Where a robot's cable harness leaves the lower arm, something on the elbow housing must take hold of it and lead it behind the wrist motors. Datum: elbow axis in the robot's middle plane; x ahead, y across, z up, mm.

- Housing: machined ledge at y −128 with M6 threads at x 48, 87 and 126, z 164.5, and one at (123, 205).
- Harness: 38 mm sleeve, centre at y −246. A saddle clamp holds it at (18, 102), leaning 11° forward, with M5 screws 32 to each side and its foot 20 from the sleeve's centre. A cable tie follows just above.
- The sleeve then turns back and crosses inward to the motors near x −222, z 262.
- An earth lug with an M6 screw goes at (−110, 235), on the side toward the motors. It earths the housing through the bracket.

The elbow turns at up to 125°/s and flexes the harness each time. 300 a year.

Clamp and ledge lie in two parallel planes almost 100 mm apart, which a sheet bent to a Z joins in one piece. I use 6 mm S235, laser-cut, bent on a 9 mm inside radius and powder-coated.

The lower leg puts its outer face at y −226, where the clamp's foot belongs. It leans with the clamp, 11° forward. The upper leg lies flat on the ledge. Three M6 screws hold it in a row, and the fourth, 40 mm higher, keeps it from tipping about that row.

From there the upper leg runs back to x −280. A window of 84 × 58 mm with 24 mm corners lets the sleeve through at a slant, with 10 mm to spare above and below. The sleeve hangs free from the tie to here, so it can swing against the window, and edges left sharp by the laser would chafe it. Both edges of the window are therefore rounded to 2 mm, before the sheet is bent and coated. At 6 mm the sheet is thick enough to tap for the clamp's M5 screws and the M6 earth screw, so nothing needs a nut behind the motors.

Powder all over would cut the earth path, from lug to sheet and from sheet to housing. On the face toward the motors, mask a 20 mm circle round the earth hole and the strip that lies on the ledge, x 36 to 136 and z 158 to 171. Plug the three tapped holes as well. A note in the program tells the coater so. I ask the housing's designer to keep the ledge itself free of paint over the same strip.

CAD program (build123d, mm):

```python
"""Elbow bracket."""

import math
from typing import NamedTuple
from build123d import *

class Screws(NamedTuple):
    """A pattern of cap screws. Across an axis, places are (y, z) for x, (x, z) for y and (x, y) for z."""

    side: str  # the side on which the heads lie, such as "+z"
    spots: list
    m: int
    length: int
    seat: float  # where the heads bear
    joint: float  # where the tapped holes begin

    @property
    def way(self):
        return -1 if self.side[0] == "+" else 1

    @property
    def tapped(self):
        return self.length - abs(self.joint - self.seat) + 2 * PITCH[self.m]

    def moved(self, du=0, dv=0, dh=0):
        return self._replace(spots=[(u + du, v + dv) for u, v in self.spots], seat=self.seat + dh, joint=self.joint + dh)


def polar(radius, angle, at=(0, 0)):
    return (at[0] + radius * math.cos(math.radians(angle)), at[1] + radius * math.sin(math.radians(angle)))


def grid(us, vs):
    return [(u, v) for u in us for v in vs]


PITCH = {3: 0.5, 4: 0.7, 5: 0.8, 6: 1, 8: 1.25, 10: 1.5, 12: 1.75, 16: 2, 20: 2.5}
CLEARANCE = {3: 3.4, 4: 4.5, 5: 5.5, 6: 6.6, 8: 9, 10: 11, 12: 13.5, 16: 17.5}
COUNTERBORE = {5: 10, 6: 11, 8: 15, 10: 18, 12: 20, 16: 26}
LEDGE_HEIGHT = (158, 171)
LEDGE_END = -128
LEDGE_BOSS = (123, 205, 11)
HARNESS = 38
HARNESS_AT = (-14, -246)
GUIDE_HALF = 40
GUIDE_FACE = HARNESS_AT[1] + HARNESS / 2 + 1
CLAMP_STRIP = 2
CLAMP_WIDTH = 20
CLAMP_EAR = 32
TIE = (7.6, 1.5)
CLAMP_SCREWS = Screws("-y", grid((-CLAMP_EAR, CLAMP_EAR), (0,)), 5, 8, -CLAMP_STRIP, 0)
ELBOW_EARTH_AT = (-110, 235)
LUG_PALM = (10, 1.7)
TOOTHED_WASHER = (6.4, 11, 0.7)
EARTH_SCREW = Screws("+z", [(0, 0)], 6, 10, LUG_PALM[1] + TOOTHED_WASHER[2], 0)
BRACKET_SHEET, BRACKET_FOLD, BRACKET_REAR, BRACKET_TOP = 6, 138, -280, 304
BRACKET_CLAMP_AT, BRACKET_CLAMP_TILT, BRACKET_TIE_AT, BRACKET_WINDOW, BRACKET_WINDOW_AT = (18, 102), -11, 12, (84, 58), (-222, 262)
BRACKET_WINDOW_ROUNDING = 2  # on both edges of the window, against which the free sleeve can swing
BRACKET_CLAMP_HOLES = [polar(way * CLAMP_EAR, BRACKET_CLAMP_TILT, BRACKET_CLAMP_AT) for way in (-1, 1)]
BRACKET_LINE = [(GUIDE_FACE + BRACKET_SHEET, 0), (GUIDE_FACE + BRACKET_SHEET, BRACKET_FOLD), (LEDGE_END, BRACKET_FOLD), (LEDGE_END, BRACKET_TOP + 10)]
BRACKET_WING = [polar(along, BRACKET_CLAMP_TILT + 90, polar(way * GUIDE_HALF, BRACKET_CLAMP_TILT, BRACKET_CLAMP_AT)) for way, along in ((-1, BRACKET_TIE_AT + TIE[0]), (-1, -CLAMP_WIDTH), (1, -CLAMP_WIDTH), (1, 33))]
BRACKET_OUTLINE = [(*BRACKET_WING[0], 0), *[(*at, 6) for at in BRACKET_WING[1:3]], (*BRACKET_WING[3], 0), (BRACKET_WING[3][0], 154, 0), (136, 154, 6), (136, 215, 6), (0, 270, 20), (-140, 270, 20), (-175, BRACKET_TOP, 20),
                   (BRACKET_REAR, BRACKET_TOP, 20), (BRACKET_REAR, 215, 20), (-200, 180, 20), (BRACKET_WING[0][0], 180, 10)]  # x, z, radius
BRACKET_SCREWS = Screws("-y", [*grid((48, 87, 126), (sum(LEDGE_HEIGHT) / 2,)), LEDGE_BOSS[:2]], 6, 16, LEDGE_END - BRACKET_SHEET, LEDGE_END)


def point(axis, u, v, h):
    return Vector({"x": (h, u, v), "y": (u, h, v), "z": (u, v, h)}[axis[-1]])


def frame(axis, at=(0, 0), h=0, turn=0):
    """Where a piece goes whose own z lies along that axis, and whose own x is turned from u toward v."""
    return Location(Plane(point(axis, *at, h), point(axis, *polar(1, turn), 0), point(axis, 0, 0, -1 if axis[0] == "-" else 1)))


def filleted(corners):
    """The corner circles of a polygon of (u, v, radius), listed anticlockwise; a hollow corner's radius turns negative."""
    circles = []
    for before, (u, v, r), after in zip([corners[-1], *corners], corners, [*corners[1:], corners[0]]):
        a, b = (Vector(p[0] - u, p[1] - v).normalized() for p in (before, after))
        centre = Vector(u, v) + (a + b) * (r / abs(a.cross(b).Z))
        circles.append((centre.X, centre.Y, math.copysign(r, b.cross(a).Z)))
    return circles


def oblong(us, vs, r):
    (u0, u1), (v0, v1) = sorted(us), sorted(vs)
    return filleted([(u0, v0, r), (u1, v0, r), (u1, v1, r), (u0, v1, r)])


def centred(at, size, radius):
    return oblong(*[(middle - length / 2, middle + length / 2) for middle, length in zip(at, size)], radius)


def belt(axis, circles, h, inset=0):
    """The outline of a belt laid anticlockwise round circles (u, v, radius); it passes inside those of negative radius."""
    circles = [(u, v, r - inset) for u, v, r in circles]
    if len(circles) == 1:
        return Wire.make_circle(circles[0][2], Plane(frame(axis[-1], circles[0][:2], h, 17)))
    normals = [math.degrees(math.atan2(b[1] - a[1], b[0] - a[0]) - math.acos((a[2] - b[2]) / math.dist(a[:2], b[:2]))) for a, b in zip(circles, [*circles[1:], circles[0]])]
    on = lambda c, angle: point(axis, *polar(c[2], angle, c), h)
    edges = []
    for circle, following, start, end in zip(circles, [*circles[1:], circles[0]], [normals[-1], *normals], normals):
        if circle[2]:
            sweep = (end - start) % 360 if circle[2] > 0 else -((start - end) % 360)
            edges.append(Edge.make_three_point_arc(on(circle, start), on(circle, start + sweep / 2), on(circle, end)))
        edges.append(Edge.make_line(on(circle, end), on(following, end)))
    return Wire(edges)


def rim(solid, axis, h):
    """The edges that lie flat at that height."""
    k = "xyz".index(axis[-1])
    return [e for e in solid.edges() if all(abs(tuple(e @ t)[k] - h) < 1e-4 for t in (0, 0.3, 1))]


def prism(axis, circles, h0, h1, draft=0, edge=0):
    """The outline drawn from h0 to h1, leaning in by the draft, with its far edge rounded."""
    if draft:
        solid = Solid.make_loft([belt(axis, circles, h0), belt(axis, circles, h1, abs(h1 - h0) * math.tan(math.radians(draft)))], ruled=True)
    else:
        solid = Solid.extrude(Face(belt(axis, circles, h0)), point(axis, 0, 0, h1 - h0))
    return solid.fillet(edge, rim(solid, axis, h1)) if edge else solid


def rod(axis, d, h0, h1, at=(0, 0)):
    return Solid.make_cylinder(d / 2, abs(h1 - h0), Plane(frame(axis[-1], at, min(h0, h1), 17)))


def chamfered(profile):
    """A turned profile of (diameter, height) corners; a third number chamfers that corner."""
    corners = []
    for before, (d, h, *size), after in zip([profile[-1], *profile], profile, [*profile[1:], profile[0]]):
        for other in (before, after) if size else ():
            share = size[0] / math.hypot((other[0] - d) / 2, other[1] - h)
            corners.append((d + (other[0] - d) * share, h + (other[1] - h) * share))
        corners += [] if size else [(d, h)]
    return corners


def section(axis, profile, at=(0, 0)):
    """The sketch of a turned profile, in a plane through its axis."""
    return Face(Wire.make_polygon([point(axis, *polar(d / 2, 17, at), h) for d, h in chamfered(profile)]))


def outline(axis, circles, h):
    return Face(belt(axis, circles, h))


def spun(axis, profile, at=(0, 0), radius=0):
    """The turned profile revolved about the axis; a radius rounds the corners that lie off the axis."""
    half, centre = section(axis, profile, at), Axis(point(axis, *at, 0), point(axis, 0, 0, 1))
    if radius:
        half = half.fillet_2d(radius, [v for v in half.vertices() if (Vector(v) - centre.position).cross(centre.direction).length > 1e-6])
    return Solid.revolve(half, 360, centre)


def rods(axis, d, h0, h1, spots):
    return [rod(axis, d, h0, h1, at) for at in spots]


def clearance(screws, mouth=None):
    """Through holes for the screws, counterbored from the mouth if there is one."""
    d, end = CLEARANCE[screws.m], screws.joint + screws.way * 0.5
    if mouth is None:
        return rods(screws.side, d, screws.seat, end, screws.spots)
    wide = COUNTERBORE[screws.m]
    return [spun(screws.side, [(0, mouth), (wide, mouth), (wide, screws.seat), (d, screws.seat), (d, end), (0, end)], at) for at in screws.spots]


def folded(axis, line, thickness, h0, h1, corner=6):
    """A strip bent along a line of (u, v); its thickness lies to the left, and its inside radius is 1.5 thicknesses."""
    spots = [Vector(p) for p in line]
    runs = [(b - a).normalized() for a, b in zip(spots, spots[1:])]
    right, left = [], []
    for spot, a, b in zip(spots, [runs[0], *runs], [*runs, runs[-1]]):
        turn, other = round(a.cross(b).Z, 6), spot + Vector(0, 0, 1).cross(a + b) * (thickness / (1 + a.dot(b)))
        right.append((spot.X, spot.Y, turn and thickness * (2.5 if turn > 0 else 1.5)))
        left.append((other.X, other.Y, turn and thickness * (1.5 if turn > 0 else 2.5)))
    strip = prism(axis, filleted(right + left[::-1]), h0, h1)
    ends = [point(axis, *p, h) for p in (line[0], line[-1]) for h in (h0, h1)]
    return strip.fillet(corner, [e for e in strip.edges() if abs(e.length - thickness) < 1e-4 and any((e.center() - p).length < thickness for p in ends)]) if corner else strip


def cut(*tools):
    add([solid for tool in tools for solid in (tool if isinstance(tool, list) else [tool])], mode=Mode.SUBTRACT)


with BuildPart() as bracket:
    add(folded("x", BRACKET_LINE, BRACKET_SHEET, BRACKET_REAR - 10, 150))
    extrude(outline("y", filleted(BRACKET_OUTLINE), GUIDE_FACE), LEDGE_END - GUIDE_FACE, dir=(0, 1, 0), mode=Mode.INTERSECT)
    cut(clearance(BRACKET_SCREWS), prism("y", centred(BRACKET_WINDOW_AT, BRACKET_WINDOW, 24), LEDGE_END - BRACKET_SHEET, LEDGE_END))
    cut(rods("y", CLAMP_SCREWS.m, GUIDE_FACE, GUIDE_FACE + BRACKET_SHEET, BRACKET_CLAMP_HOLES), rod("y", EARTH_SCREW.m, LEDGE_END - BRACKET_SHEET, LEDGE_END, ELBOW_EARTH_AT))
    flat = [e for h in (LEDGE_END - BRACKET_SHEET, LEDGE_END) for e in rim(bracket.part, "y", h)]
    fillet([e for e in flat if all(abs(v - middle) < length / 2 + 1 for v, middle, length in zip((e.center().X, e.center().Z), BRACKET_WINDOW_AT, BRACKET_WINDOW))], BRACKET_WINDOW_ROUNDING)
    # For the earth path, the powder leaves bare on the face at y = -128 a 20 mm circle round the earth hole and the strip on the ledge, x 36 to 136 and z 158 to 171; the three tapped holes are plugged

result = bracket.part
```
